- Turns the spline nut that gives a robot's tool shaft its roll.
- Datum: top face of the nut, z = 0, on the shaft's axis.
- Nut: 43.5 mm outside, 63 mm long, six M4 threads on a 34 mm circle in its top. A 20 mm shaft slides through it.
- Drive: 16-tooth HTD 5M pinion, 79.8 mm away; belt 12 mm wide, running between z = −15.8 and −3.8. The nut must turn 3.25 times slower than the pinion.
- Peak torque 12 N m, both ways; up to 2,000°/s.
- Room: another rotating part begins at z = +6.5. Below z = −17 nothing may reach beyond 44 mm from the axis. The nut's fixed bearing ring ends at z = −23.
- The belt is looped on from above, after the pulley is fitted.
- Number needed: 800 a year.

A ratio of 3.25 on a 16-tooth pinion needs 52 teeth, which makes the pulley 81.6 mm across. At 12 N m the belt pulls with 12/0.0414 = 290 N.

The belt runs beside the nut, but the threads are in its top. So the pulley is a cup. A 5 mm web lies on the nut, and the toothed rim hangs down round it. An 8 mm long bore of 43.5 mm centres the cup on the nut's outside. Below that the inside opens to 66 mm, which saves mass in a part that reverses often.

Six countersunk M4 screws hold the web. Their heads lie flush, so the top at z = +5 keeps 1.5 mm from the part above. The middle is bored 22 mm for the shaft.

Only the lower side has a flange, 86 × 3 mm, for the belt to lie on. The upper side stays open so that the belt can be looped on. I turn the cup from 6061 and mill the grooves.

CAD program (build123d, mm):

```python
"""Spline pulley; z = 0 is the underside of the teeth, 16 mm below the top face of the nut."""

from dataclasses import dataclass
from math import cos, pi, radians, sin, sqrt
from build123d import *

DOWN = (Align.CENTER, Align.CENTER, Align.MAX)
TOP = (0, 0, 1)
PITCH = {3: 0.5, 4: 0.7, 5: 0.8, 6: 1, 8: 1.25}  # ISO 262 coarse threads
CLEAR = {3: 3.4, 4: 4.5, 5: 5.5, 6: 6.6, 8: 9}  # ISO 273 clearance holes
SINK_M4 = 9
LEAD_IN = 0.5


def polar(r, angle, x=0, y=0):
    return (x + r * cos(radians(angle)), y + r * sin(radians(angle)))


def ring(r, count, first=0, x=0):
    """Places on a bolt circle."""
    return [polar(r, first + 360 * k / count, x) for k in range(count)]


@dataclass(frozen=True)
class Holes:
    """A pattern of like holes in one face."""

    out: tuple  # the way out of that face
    level: float  # where the face lies on that axis
    places: list  # the two other coordinates, in the order x, y, z
    d: float
    depth: float
    kind: str = "drilled"  # or "tapped", "reamed"
    through: bool = False
    counterbore: tuple = ()  # diameter, depth
    countersink: float = 0

    def mouths(self, above=0):
        axis = [abs(v) for v in self.out].index(1)
        return [(*p[:axis], self.level + above * self.out[axis], *p[axis:]) for p in self.places]

    def seats(self, above=0):
        """Where screws or pins stand, so far above the face."""
        return [Plane(mouth, z_dir=self.out).location for mouth in self.mouths(above)]

    @property
    def core(self):
        return self.d - PITCH[self.d]

    @property
    def drilled_depth(self):
        return self.depth + (3 * PITCH[self.d] if self.kind == "tapped" and not self.through else 0)


FLANK_ANGLE = 6  # of a belt groove, ISO 13050


@dataclass(frozen=True)
class Pulley:
    """Toothed pulley for an HTD belt."""

    pitch: int
    teeth: int

    @property
    def pitch_r(self):
        return self.pitch * self.teeth / (2 * pi)

    @property
    def r(self):
        return self.pitch_r - {3: 0.38, 5: 0.57}[self.pitch]  # ISO 13050 pitch line offset

    @property
    def groove(self):
        """Root radius, depth and tip radius of the ISO 13050 groove."""
        return {3: (0.91, 1.28, 0.3), 5: (1.62, 2.2, 0.48)}[self.pitch]

    @property
    def flank(self):
        """The +y side of the groove that lies on the x axis: the root's centre, both ends of the flank, the tip's centre and its end on the rim."""
        root_r, depth, tip_r = self.groove
        root = (self.r - depth + root_r, 0)
        foot = polar(root_r, 90 + FLANK_ANGLE, *root)
        aside = root_r + tip_r - root[0] * sin(radians(FLANK_ANGLE))
        head = polar(sqrt((self.r - tip_r) ** 2 - aside**2) - root[0] * cos(radians(FLANK_ANGLE)), FLANK_ANGLE, *foot)
        tip = polar(tip_r, 90 + FLANK_ANGLE, *head)
        return root, foot, head, tip, tuple(v * self.r / (self.r - tip_r) for v in tip)


SECOND_LARGE = Pulley(5, 52)
SECOND_Z = 22
SECOND_FACE = 12.5
NUT_D = 43.5
SPLINE_NUT_TOP = 38
SPLINE_PULLEY_BOLTS = ring(17, 6)
PULLEY_BORE = 22
SPLINE_HUB, SPLINE_WEB_T, SPLINE_PILOT_H, SPLINE_HOLLOW = 54, 5, 8, 66
SPLINE_RIM, SPLINE_RIM_T = 86, 3  # the belt lies on this flange
SPLINE_WEB_Z = SPLINE_NUT_TOP - SECOND_Z
SPLINE_PULLEY_HOLES = Holes(TOP, SPLINE_WEB_Z + SPLINE_WEB_T, SPLINE_PULLEY_BOLTS, CLEAR[4], SPLINE_WEB_T, through=True, countersink=SINK_M4)


def add_holes(*patterns):
    """Cuts hole patterns in the part being built. Threads are plain, at their major diameter."""
    for holes in patterns:
        with Locations(*holes.seats()):
            Cylinder(holes.d / 2, holes.depth, align=DOWN, mode=Mode.SUBTRACT)
            if holes.drilled_depth > holes.depth:
                Cylinder(holes.core / 2, holes.drilled_depth, align=DOWN, mode=Mode.SUBTRACT)
            if holes.counterbore:
                Cylinder(holes.counterbore[0] / 2, holes.counterbore[1], align=DOWN, mode=Mode.SUBTRACT)
            if holes.countersink:
                Cone(0, holes.countersink / 2, holes.countersink / 2, align=DOWN, mode=Mode.SUBTRACT)


def add_turned(section, mode=Mode.ADD):
    """Revolves a half section, given as (r, z), about z."""
    with BuildSketch(Plane.XZ, mode=Mode.PRIVATE) as half:
        Polygon(*section, align=None)
    revolve(half.sketch, axis=Axis.Z, mode=mode)


def add_teeth(pulley, z, face):
    """Cuts the belt grooves in a blank of the pulley's outside diameter."""
    _, foot, head, _, rim = pulley.flank
    with BuildSketch(mode=Mode.PRIVATE) as groove:
        with BuildLine():
            ThreePointArc(foot, (pulley.r - pulley.groove[1], 0), (foot[0], -foot[1]))
            for side in (1, -1):
                flank = Line((foot[0], side * foot[1]), (head[0], side * head[1]))
                tip = TangentArc(flank @ 1, (rim[0], side * rim[1]), tangent=flank % 1)
                Polyline(tip @ 1, (pulley.r + 1, side * rim[1]), (pulley.r + 1, 0))
        make_face()
    with BuildSketch(Plane.XY.offset(z), mode=Mode.PRIVATE) as grooves:
        with PolarLocations(0, pulley.teeth):
            add(groove.sketch)
    extrude(grooves.sketch, amount=face, dir=TOP, mode=Mode.SUBTRACT)


def spline_pulley_section():
    """A cup that reaches down over the end of the spline nut."""
    top, pilot_z, c = SPLINE_WEB_Z + SPLINE_WEB_T, SPLINE_WEB_Z - SPLINE_PILOT_H, LEAD_IN
    return [(SPLINE_HOLLOW / 2, -SPLINE_RIM_T), (SPLINE_RIM / 2, -SPLINE_RIM_T), (SPLINE_RIM / 2, -c), (SPLINE_RIM / 2 - c, 0),
            (SECOND_LARGE.r, 0), (SECOND_LARGE.r, SECOND_FACE), (SPLINE_HUB / 2, SECOND_FACE), (SPLINE_HUB / 2, top - c), (SPLINE_HUB / 2 - c, top),
            (PULLEY_BORE / 2, top), (PULLEY_BORE / 2, SPLINE_WEB_Z), (NUT_D / 2, SPLINE_WEB_Z), (NUT_D / 2, pilot_z + c), (NUT_D / 2 + c, pilot_z), (SPLINE_HOLLOW / 2, pilot_z)]


with BuildPart() as pulley:
    add_turned(spline_pulley_section())
    add_teeth(SECOND_LARGE, 0, SECOND_FACE)
    add_holes(SPLINE_PULLEY_HOLES)

result = pulley.part
```
